An encoder at the rear of a servo motor needs a cap to keep dust off its disc and loose wires off its turning hub. Datum: the board's rear face and the axis; y up, seen from the rear, in mm.

- The encoder's metal body is level with the board and 75.1 in diameter at its rim.
- M3 threads for the cap, in the body and reached through the board: on a 64 circle at 135° and 330°.
- The hub's screw and washer turn in the middle: 18 diameter, reaching 8.1.
- Sockets: 22 x 4.25 at (0, 26.5) and 5.75 x 4.25 at (0, -29), both 4.05 high. Their plugs go in and out with the cap on.
- A loop of wires passes 14 behind the board.
- Low parts on the board: 2.5 high.
- Warm, dry air inside the motor, to about 80 °C; 5,000 a year.

A thin shell with a dome, windows and bosses is a moulding. Glass-filled PBT keeps its shape at 80 °C and does not conduct, which matters this close to a live board.

Most of the cap is low: the roof leaves 2.8 mm over the board. Only the middle rises, as a dome 24 mm wide inside with 9.3 mm of height, so the hub's screw turns 1.2 mm below it. The top, at 10.5 mm, stays under the wires. Walls are 1.2 mm.

The skirt reaches 2.5 mm down over the body's rim with about 0.3 mm all round, so dust has to turn a corner to get in. Two bosses stand on the board and take the screws, and their uneven angles let the cap fit only one way.

The windows leave 2 mm round each socket for the plug. Fine dust can still enter there, which I accept inside a closed motor. Nothing is undercut along the axis, so a plain two-plate mould opens without slides.

The model, in CadQuery:

```python
"""Encoder cap. It stands on the board on two bosses, keeps dust from the disc and the harness from the turning hub."""

import math
import cadquery as cq

CLEAR = {3: 3.4, 4: 4.5, 5: 5.5}
BODY_CIRCLE = 64
CAP_ANGLES = (135, 330)
SIGNAL_SOCKET = (0, 26.5, 15)
LED_SOCKET = (0, -29, 2)
SOCKET_PITCH = 1.25
SOCKET_DEEP = 4.25
CAP_BORE, CAP_WALL, CAP_H, CAP_SKIRT, CAP_BOSS_D, CAP_DOME, CAP_WINDOW = 75.8, 1.2, 4, 2.5, 6.4, (24, 10.5), 2  # CAP_WINDOW: room round a socket


def polar(radius, angle):
    return radius * math.cos(math.radians(angle)), radius * math.sin(math.radians(angle))


CAP_HOLES = [polar(BODY_CIRCLE / 2, a) for a in CAP_ANGLES]


def drafted(radius, start, end, angle, nose=0, at=(0, 0)):
    """The disc drawn from z = start to z = end, narrowing by the draft angle; nose rounds the far edge."""
    height = abs(end - start)
    far_radius = radius - height * math.tan(math.radians(angle))
    direction = cq.Vector(0, 0, 1 if end > start else -1)
    prism = cq.Workplane(obj=cq.Solid.makeCone(radius, far_radius, height, cq.Vector(*at, start), direction))
    if nose:
        prism = prism.faces(">Z" if end > start else "<Z").edges().fillet(nose)
    return prism


def socket_length(ways):
    return (ways - 1) * SOCKET_PITCH + 4.5


cap = (
    drafted(CAP_BORE / 2 + CAP_WALL, -CAP_SKIRT, CAP_H, 1, nose=CAP_WALL + 0.6)
    .union(drafted(CAP_DOME[0] / 2 + CAP_WALL, CAP_H - CAP_WALL, CAP_DOME[1], 2, nose=CAP_WALL + 0.6))
    .cut(drafted(CAP_BORE / 2, -CAP_SKIRT, CAP_H - CAP_WALL, 1, nose=0.6))
    .cut(drafted(CAP_DOME[0] / 2, CAP_H - CAP_WALL, CAP_DOME[1] - CAP_WALL, 2, nose=0.6))
)
for place in CAP_HOLES:
    cap = cap.union(drafted(CAP_BOSS_D / 2, CAP_H - CAP_WALL, 0, 2, at=place))

cap = cap.cut(cq.Workplane("XY").pushPoints(CAP_HOLES).circle(CLEAR[3] / 2).extrude(CAP_H))
for u, v, ways in (SIGNAL_SOCKET, LED_SOCKET):
    cap = cap.cut(
        cq.Workplane("XY")
        .center(u, v)
        .rect(socket_length(ways) + 2 * CAP_WINDOW, SOCKET_DEEP + 2 * CAP_WINDOW)
        .extrude(CAP_H)
        .edges("|Z")
        .fillet(CAP_WINDOW)
    )

result = cap
```
